- Guides one end of a corrugated cable sleeve, nominal size 26, beside an indexer. The sleeve must pass without being squeezed.
- Sits flat on a plate, either 8 or 5 mm thick, with two 5.5 mm holes 18 mm apart across the sleeve. The plates take M5 screws, put in from behind.
- The same piece serves both ends of the sleeve.
- Load: a 100 N push on the sleeve from any side.
- Coolant, chips and handling.
- 800 a year, two per machine.

Square tube already has the shape needed: a closed passage with a flat side to bolt down. A 45 × 45 mm mild steel tube with a 5 mm wall leaves a 35 mm opening, 4.5 mm a side over the sleeve's nominal size for its corrugated wall.

The wall also holds the threads. Two M5 holes go straight through it, with thread one diameter deep. The tube's corners have a 10 mm radius, so the flat is 25 mm wide, and holes at ±9 mm just stay on it. The worst push lifts the end farthest from the screws off the plate, and puts about 100 × 54 / 10 = 540 N on the two.

One end is sawn square and the other slanted by 35°, so the piece is 54 mm long at the plate and 22.5 mm on the far side. The holes are tapped in a jig, 10 mm from the slanted end. Then it is tumbled and painted.

The part in CadQuery (millimetres):

```python
"""Saddle."""

from math import radians, tan
import cadquery as cq

SADDLE = (45, 45)
SADDLE_L = 54
SADDLE_MITRE = 35
SADDLE_SCREWS = [(10, -9), (10, 9)]
SADDLE_WALL = 5
SADDLE_TAPS = 5  # tapped holes are drawn at the major diameter

bore = (
    cq.Workplane("YZ", origin=(0, 0, -SADDLE[1] / 2))
    .rect(SADDLE[0] - 2 * SADDLE_WALL, SADDLE[1] - 2 * SADDLE_WALL)
    .extrude(SADDLE_L)
    .edges("|X")
    .fillet(SADDLE_WALL)
)

mitre = (
    cq.Workplane("XZ")
    .polyline([(0, 0), (0, -SADDLE[1]), (SADDLE[1] * tan(radians(SADDLE_MITRE)), -SADDLE[1])])
    .close()
    .extrude(SADDLE[0], both=True)
)

result = (
    cq.Workplane("YZ", origin=(0, 0, -SADDLE[1] / 2))
    .rect(*SADDLE)
    .extrude(SADDLE_L)
    .edges("|X")
    .fillet(2 * SADDLE_WALL)
    .cut(bore)
    .cut(mitre)
    .copyWorkplane(cq.Workplane("XY"))
    .pushPoints(SADDLE_SCREWS)
    .circle(SADDLE_TAPS / 2)
    .cutBlind(-SADDLE_WALL)
)
```
